- Body of a small three-jaw chuck for a rotary table and for small lathes.
- Datum: the mounting face. Heights run up from it.
- Nose: M14 x 1, 13 mm long, its first 3 mm a 15.98 mm register.
- Scroll ring: 65 mm outside, 25 mm bore, turning between 2.5 and 10.95 mm. Its spiral lies between 14.5 and 28.5 mm radius and reaches 15.9 mm. A 25 x 1.2 circlip holds it, bearing at 4 mm.
- Three jaws at 120 degrees: 9.95 mm wide, with side grooves from 18.5 to 22.5 mm that leave a 6 mm waist. Their teeth hang down to 13.9 mm and travel in almost to the axis.
- Each jaw grips with about 700 N, up to 35.5 mm high; cut and work add 200 N there.
- A 5 mm bar holds and turns it with up to 10 N m.
- Chips and oil. 1,000 a year.

Jaws slide in this body under load, and a bar levers on it, so it is 42CrMo4, bought quenched and tempered. It is turned, then the guides are milled.

A hub 24.96 mm across carries the scroll and has the circlip's groove. Inside are the 16 mm register, which centres the chuck, the M14 thread and a 13 mm through bore.

Above the hub the body is 65 mm across, flush with the scroll. A ring-shaped recess, 5 mm deep, clears the spiral's tips by 0.1 mm.

The three guides run from rim to bore, so the cutters can run out. Their floor is at 13.5 mm: above the end of the nose, and below the jaws' teeth. Tongues 4 mm thick stand 1.8 mm into each side of a guide and stop the jaws from lifting.

One 5.1 mm bar hole, 9 mm deep, lies midway between two guides. At 19.7 mm height it keeps 1.1 mm of metal above the recess.

The model, in build123d:

```python
"""Chuck body."""

from math import cos, dist, radians, sin
from build123d import *

PLAY = 0.04
EDGE = 0.5
NOSE_D = 14
NOSE_L = 13
REGISTER_D, REGISTER_L = 16, 3  # centres the chuck behind the thread
CHUCK_D = 65
CHUCK_LOW = 11
CHUCK_TOP = 25
CHUCK_EDGE = 0.8
CHUCK_HUB_D, CHUCK_NECK_D, CHUCK_BORE, RECESS_D, RECESS_TOP = 25, 28, 13, 58, 16
JAWS, GUIDE_W, UNDERCUT_W, GUIDE_FLOOR, TONGUE_GAP, TONGUE_LOW, TONGUE_T = 3, 10, 10.4, 13.5, 6.4, 18.5, 4
SCROLL_BACK = 4
BAR_HOLE = 5.1
BAR_DEEP = 9
BAR_SINK = 6.2
BODY_BAR_Z = 19.7
CLIP_SLOT = 1.3  # groove width
CLIP_GROOVE = 23.9  # groove diameter
NOSE_TAP = NOSE_L + 2


def polar(r, angle):
    return r * cos(radians(angle)), r * sin(radians(angle))


def radial(r, angle, z):
    """The plane that faces outward at that place on a cylinder about z."""
    return Plane((*polar(r, angle), z), x_dir=polar(1, angle + 90), z_dir=polar(1, angle))


BODY_BAR_SEATS = [radial(CHUCK_D / 2, 180 / JAWS, BODY_BAR_Z)]


def profile(*corners):
    """A turned outline from corners (r, z) or (r, z, chamfer)."""
    points = []
    for k, (r, z, *size) in enumerate(corners):
        for other in (corners[k - 1], corners[k + 1]) if size else ():
            share = size[0] / dist((r, z), other[:2])
            points.append((r + (other[0] - r) * share, z + (other[1] - z) * share))
        if not size:
            points.append((r, z))
    return points


CHUCK_BODY = profile((0, 0), ((CHUCK_HUB_D - PLAY) / 2, 0, EDGE), ((CHUCK_HUB_D - PLAY) / 2, SCROLL_BACK - CLIP_SLOT),
                     (CLIP_GROOVE / 2, SCROLL_BACK - CLIP_SLOT), (CLIP_GROOVE / 2, SCROLL_BACK), ((CHUCK_HUB_D - PLAY) / 2, SCROLL_BACK),
                     ((CHUCK_HUB_D - PLAY) / 2, CHUCK_LOW), (CHUCK_D / 2, CHUCK_LOW, 0.3), (CHUCK_D / 2, CHUCK_TOP, CHUCK_EDGE), (0, CHUCK_TOP))
REGISTER = profile((0, 0), (REGISTER_D / 2 + EDGE, 0), (REGISTER_D / 2, EDGE), (REGISTER_D / 2, REGISTER_L + EDGE), (0, REGISTER_L + EDGE))


def turned(outline, bore=0):
    """The outline revolved about z; a bore goes through and is chamfered at both mouths."""
    low, top = outline[0][1], outline[-1][1]
    if bore:
        outline = outline[1:-1] + [(bore / 2 + 0.4, top), (bore / 2, top - 0.4), (bore / 2, low + 0.4), (bore / 2 + 0.4, low)]
    with BuildPart() as blank:
        with BuildSketch(Plane.XZ):
            Polygon(*outline, align=None)
        revolve(axis=Axis.Z)
    return blank.part


def bar_hole():
    return turned([(0, -BAR_DEEP - 0.3 * BAR_HOLE), (BAR_HOLE / 2, -BAR_DEEP), (BAR_HOLE / 2, (BAR_HOLE - BAR_SINK) / 2), (BAR_SINK / 2 + EDGE, EDGE), (0, EDGE)])


with BuildPart() as body:
    add(turned(CHUCK_BODY))
    with Locations(-Plane.XY):  # M14 x 1
        CounterBoreHole(CHUCK_BORE / 2, NOSE_D / 2, NOSE_TAP)
    add(turned(REGISTER), mode=Mode.SUBTRACT)
    with BuildSketch(Plane.XY.offset(CHUCK_LOW)):  # room for the spiral
        Circle(RECESS_D / 2)
        Circle(CHUCK_NECK_D / 2, mode=Mode.SUBTRACT)
    extrude(amount=RECESS_TOP - CHUCK_LOW, mode=Mode.SUBTRACT)
    with BuildSketch(*[radial(0, 360 * k / JAWS, 0) for k in range(JAWS)]):  # jaw guides
        for width, low, top in ((UNDERCUT_W, GUIDE_FLOOR, TONGUE_LOW), (TONGUE_GAP, TONGUE_LOW, CHUCK_TOP), (GUIDE_W, TONGUE_LOW + TONGUE_T, CHUCK_TOP)):
            with Locations((0, (low + top) / 2)):
                Rectangle(width, top - low)
    extrude(amount=CHUCK_D, mode=Mode.SUBTRACT)
    with Locations(*BODY_BAR_SEATS):
        add(bar_hole(), mode=Mode.SUBTRACT)

result = body.part
```
